At the truck's front right corner a safety scanner hangs upside down from a horizontal shelf, which is also the widest part of the skirt. Please design the shelf.

Sizes are from the centre line (x) and the truck's front (y); the shelf's underside is at height 215. Its inner edge is welded to a side wall that runs from (278, 18) to (373, 137) and back to (373, 335). Below it stand a front band, outer face at y 12, and a side band, outer face at x 392. The scanner weighs 0.67 kg and has two M5 threads, at (328, 38) and (367, 77).

Nothing may pass x 400 or y 0. A person may step on the corner with 1 kN. Volume: 200 a year.

The shelf uses the full width: its edge is at x 400, 8 mm outside the side band, so it takes the knocks and the band doesn't. At the front it ends at y 7. The outer corner has a radius of 55 and the rear one 25, so that it slides off a pallet or door frame.

The corner overhangs the side wall by 80 mm. With 1 kN there, spread over 100 mm of width, the root sees 80,000 N mm / 600 mm³ = 133 MPa in 6 mm plate. S235 carries that, even without help from the bands.

Two countersunk holes let the scanner's screws in from above and leave the top flat. A 6 mm plate is deep enough for the heads. It is a plain laser-cut blank without bends; its edges are brushed to 0.5 mm, since feet and hands meet them, and it is coated with the skirt.

The model, in build123d:

```python
"""Right shelf, in the truck's x and y; z = 0 is the middle of its thickness, at height 218."""

import functools
from build123d import *

WIDTH = 800
SHEET = 4
EDGE_BREAK = 0.5  # radius, brushed onto the cut edges of the large plates that a hand meets
CLEAR = {3: 3.4, 4: 4.5, 5: 5.5, 6: 6.6, 8: 9, 10: 11, 12: 13.5}  # ISO 273 medium
CHEEK_X = 342
CHEEK_T = 25
SKIRT_Y = 12
FACET_X, FACET_Y = 277, 137
SHELF_Z = 215
SHELF_T = 6
SHELF_FRONT = 7
CORNER_R = 55
SKIRT_SHIM_T = 2  # nominal; the shim between the skirt and the truck's frame
SKIRT_X = CHEEK_X + CHEEK_T + SKIRT_SHIM_T + SHEET
SIDE_PLATE_BACK = 335
SCANNER_SEAT = Plane((332, 73, SHELF_Z), x_dir=(1, 1, 0), z_dir=(0, 0, 1))
SCANNER_SCREWS = [(-28, -22), (28, -22)]


def plan(z=0):
    """Sketch plane with x and y."""
    return Plane.XY.offset(z)


def outline(corners, plane=Plane.XY):
    """A closed outline through corners (u, v) or (u, v, radius)."""
    turning = sum(a[0] * b[1] - a[1] * b[0] for a, b in zip(corners, [*corners[1:], corners[0]]))
    with BuildSketch() as sketch:
        Polygon(*[tuple(c[:2]) for c in (corners if turning > 0 else corners[::-1])], align=None)
        for u, v, radius in (c for c in corners if len(c) == 3):
            fillet(sketch.vertices().sort_by_distance((u, v, 0))[0], radius)
    return plane * sketch.sketch


def countersinks(plane, places, d, deep):
    """For ISO 10642 heads."""
    with Locations(plane):
        with Locations(*places):
            CounterSinkHole(CLEAR[d] / 2, 1.12 * d, deep, counter_sink_angle=90)


def creases(part):
    """The edges at which two faces meet at an angle."""
    normals = {}
    for face in part.faces():
        for edge in face.edges():
            normals.setdefault(edge, []).append(face.normal_at(edge @ 0.5))
    return ShapeList(edge for edge, pair in normals.items() if len(pair) == 2 and pair[0].get_angle(pair[1]) > 1)


def skin(faces, sharp):
    """The largest of these faces, and all that run on from it round the bends."""
    found = [max(faces, key=lambda face: face.area)]
    for face in found:
        smooth = set(face.edges()) - set(sharp)
        found += [other for other in faces if other not in found and smooth & set(other.edges())]
    return found


def break_edges(plate, radius):
    """Rounds the cut edges on both skins of a flat or bent plate. A radius of 0 leaves the blank as the laser cuts it."""
    if radius:
        sharp = creases(plate)
        one = skin(plate.faces(), sharp)
        other = skin([face for face in plate.faces() if face not in one], sharp)
        fillet([edge for face in one + other for edge in face.edges() if edge in sharp], radius)


@functools.cache
def make_right_shelf(edge_break=EDGE_BREAK):
    with BuildPart() as shelf:
        extrude(outline([(FACET_X + 1, SHELF_FRONT), (WIDTH / 2, SHELF_FRONT, CORNER_R), (WIDTH / 2, SIDE_PLATE_BACK - 14, 25), (SKIRT_X, SIDE_PLATE_BACK),
                         (SKIRT_X, FACET_Y), (FACET_X + 1, SKIRT_Y + SHEET + 2)], plan(-SHELF_T / 2)), SHELF_T)
        break_edges(shelf.part, edge_break)
        countersinks(SCANNER_SEAT.offset(SHELF_T / 2 - SHELF_Z), SCANNER_SCREWS, 5, SHELF_T)
    return shelf.part


result = make_right_shelf()
```
